Two AA cells stand side by side in a toy's battery bay, one up and one down. This contact joins them in series at the bay's lower end.

Datum: the bay's floor and the line midway between the cells.
- Cell axes: 7.45 mm either side, 7.3 mm above the floor. The door's inner face is 14.8 mm above the floor.
- Plastic guides hold the contact at its two ends, 23.1 mm apart, in grooves 0.6 mm wide. They stand 1.2 mm above the contact's face where a cell's shoulder may rest.
- One cell meets the contact with its plus pip, which may be only 1 mm high.
- The other presses through a coil spring, 5.6 mm outside, of 0.5 mm wire, soldered on. The force is about 6.5 N.
- Current: 0.65 A, and 1.5 A for an instant.
- It must not rust in a damp cupboard.
- 100,000 a year.

The short plus pip is the catch. With the cell's shoulder on the guides, a 1 mm pip ends 0.2 mm short of a flat plate. A button embossed 0.6 mm high closes that gap with 0.4 mm to spare.

A second, identical button sits at the other cell. Its base, 4.4 mm across, fits inside the spring's 4.6 mm and centres it for soldering. With two equal buttons the plate is symmetrical, so the spring can be soldered on at either end.

It is stamped from 0.5 mm steel strip: embossed, then blanked. The thickness leaves 0.1 mm of play in the guides' grooves. The plate is 22.9 mm wide, to fit between them, and 14.4 mm high, which stays clear of the door. The bay's end wall backs it against the spring, so plain DC01 will do; it needs no temper.

Nickel plating over the cut edges keeps off rust, takes solder and gives a sound contact. The corners are rounded by 1 mm so that they slide into the guides.

The model, in build123d:

```python
"""Bridge contact."""

from math import atan2, cos, tan
from build123d import *

LEFT, RIGHT = 1, -1
CELL_X = 7.45
CELL_Y = 22.1
BAY_FLOOR_Y = 14.8
CONTACT_T = 0.5
CONTACT_W = 8
CONTACT_H = 14.4
CONTACT_BUTTON_D, CONTACT_BUTTON_H = 3.2, 0.6  # reaches the shortest plus pip, 1 mm, past the guides


def box_corners(u0, u1, v0, v1, r=0):
    return [(u0, v0, r), (u1, v0, r), (u1, v1, r), (u0, v1, r)]


def outline(corners, inset=0):
    """A closed wire through corners (u, v) or (u, v, radius), moved inward by inset."""
    points = [Vector(c[0], c[1]) for c in corners]
    turn = 1 if sum(a.cross(b).Z for a, b in zip(points, points[1:] + points[:1])) > 0 else -1
    ends = []
    for k, point in enumerate(points):
        come, go = (point - points[k - 1]).normalized(), (points[(k + 1) % len(points)] - point).normalized()
        bend = atan2(come.cross(go).Z, come.dot(go))
        point += Vector(0, 0, turn).cross(come + go).normalized() * (inset / cos(bend / 2))
        radius = corners[k][2] if len(corners[k]) > 2 else 0
        if radius:
            radius = max(radius - inset * (1 if bend * turn > 0 else -1), 0.2)
            run = radius * tan(abs(bend) / 2)
            ends.append((point - come * run, point + (go - come).normalized() * radius * (1 / cos(bend / 2) - 1), point + go * run))
        else:
            ends.append((point,))
    edges = []
    for here, after in zip(ends, ends[1:] + ends[:1]):
        edges += [Edge.make_three_point_arc(*here)] if len(here) > 1 else []
        edges.append(Edge.make_line(here[-1], after[0]))
    return Wire(edges)


def turned(plane, profile, at=(0, 0), inset=0):
    """The profile (radius, height) revolved about the plane's normal through at."""
    half = Plane(plane.from_local_coords(at), x_dir=plane.x_dir, z_dir=-plane.y_dir)
    return Solid.revolve(Face(half * outline(profile, inset)), 360, Axis(half.origin, plane.z_dir))


def join(*shapes):
    add(list(shapes))


def cut(*shapes):
    add(list(shapes), mode=Mode.SUBTRACT)


def both_sides(places):
    return [(side * x, z) for x, z in places for side in (LEFT, RIGHT)]


FLAT = Plane.XY
BRIDGE_W = 2 * CELL_X + CONTACT_W
BRIDGE = box_corners(-BRIDGE_W / 2, BRIDGE_W / 2, 0, CONTACT_H, 1)
CONTACT_BUTTON = (0, CELL_Y - BAY_FLOOR_Y)
BRIDGE_BUTTONS = both_sides([(CELL_X, CONTACT_BUTTON[1])])


def emboss(at):
    """Raises a button on a contact."""
    r, h = CONTACT_BUTTON_D / 2, CONTACT_BUTTON_H
    join(turned(FLAT, [(0, CONTACT_T), (r + h, CONTACT_T), (r, CONTACT_T + h), (0, CONTACT_T + h)], at))
    cut(turned(FLAT, [(0, 0), (r + h, 0), (r, h), (0, h)], at))


with BuildPart() as part:
    with BuildSketch():
        add(Face(outline(BRIDGE)))
    extrude(amount=CONTACT_T)
    for at in BRIDGE_BUTTONS:
        emboss(at)

result = part.part
```
